A tractor's charging socket sits behind an opening in the left body panel. It needs a door that one gloved finger can open and that stays shut on rough ground.

From the opening's centre: the opening is 186 mm wide and 84 high. Two weld-on barrel hinges, 12 mm thick and 60 long, lie 55 mm to each side, with their axis 52 below and 6.3 out from the panel's face. A 19 mm magnet of 80 N sits flush in the panel, 54.5 above. The door folds down over the rear fender, a flat shelf 62 below, and should come to rest there about level.

Rain and mud run down the panel. Twenty a year.

The door must cover the opening and the magnet, and reach down to the hinges. A plate 210 × 114 mm does this: it laps the opening by 12 mm at the sides, 24 at the top and 6 at the bottom. The large lap at the top covers the magnet and sheds most of the water that runs down the panel. There is no gasket, so some still creeps in behind the door, and the socket must bear drips.

I use 2 mm DC01, cut by laser. It is magnetic, so the magnet holds it without a striker, and it welds straight to the hinge barrels.

The rear edge is folded out by 12 mm on a 2 mm radius. That stiffens the edge, but alone it gives one finger no hold: the lip stands square to the panel, so a finger slides off it, and the magnet takes up to 80 × 106.5 / 118 = 72 N at the door's top. So the lip has a 5 mm hole, 9 from the panel's face and 10 below the lip's top, for a loop of 4 mm polyester cord, 50 long, that a gloved finger can hook. There the magnet takes up to 80 × 106.5 / 108 = 79 N, the weight of 8 kg, which one hooked finger can pull. The hole lies only 2.5 mm from the bend, which would pull it out of round, so it is drilled after folding. Its edges are rounded by 0.5 mm to spare the cord. If the cord lies under the lip, the door rests at 89°, still about level. The lip stands 14 mm from the panel, 7.7 beyond the hinge axis. When the door is down, the lip's far end meets the fender at 91°, so the door rests on it and needs no stay.

The part in CadQuery (millimetres):

```python
"""Charging cover. Its rear edge is turned out to a lip, with a hole for a cord loop.

The origin lies on the panel's face, 9 above the opening's centre; x points to the rear, y up and z out."""

import cadquery as cq

PANEL_T = 2
COVER = (210, 114)
COVER_LIP = 12
BEND_INNER = 2
CORD_HOLE, CORD_DOWN, CORD_OUT = 5, 10, 9  # diameter; below the lip's top, and from the panel's face

half = COVER[0] / 2
bend_outer = BEND_INNER + PANEL_T

cover = (
    cq.Workplane("XZ")
    .moveTo(-half, 0)
    .lineTo(half - bend_outer, 0)
    .tangentArcPoint((half, bend_outer), relative=False)
    .lineTo(half, PANEL_T + COVER_LIP)
    .lineTo(half - PANEL_T, PANEL_T + COVER_LIP)
    .lineTo(half - PANEL_T, bend_outer)
    .tangentArcPoint((half - bend_outer, PANEL_T), relative=False)
    .lineTo(-half, PANEL_T)
    .close()
    .extrude(COVER[1] / 2, both=True)
)

cord_hole = (
    cq.Workplane("YZ", origin=(half, COVER[1] / 2 - CORD_DOWN, CORD_OUT))
    .circle(CORD_HOLE / 2)
    .extrude(2 * PANEL_T, both=True)
)
cover = cover.cut(cord_hole)  # drilled after folding
cover = (
    cover.edges("%CIRCLE")
    .filter(lambda edge: abs(2 * edge.radius() - CORD_HOLE) < 0.01)
    .fillet(0.5)  # spares the cord
)

result = cover
```
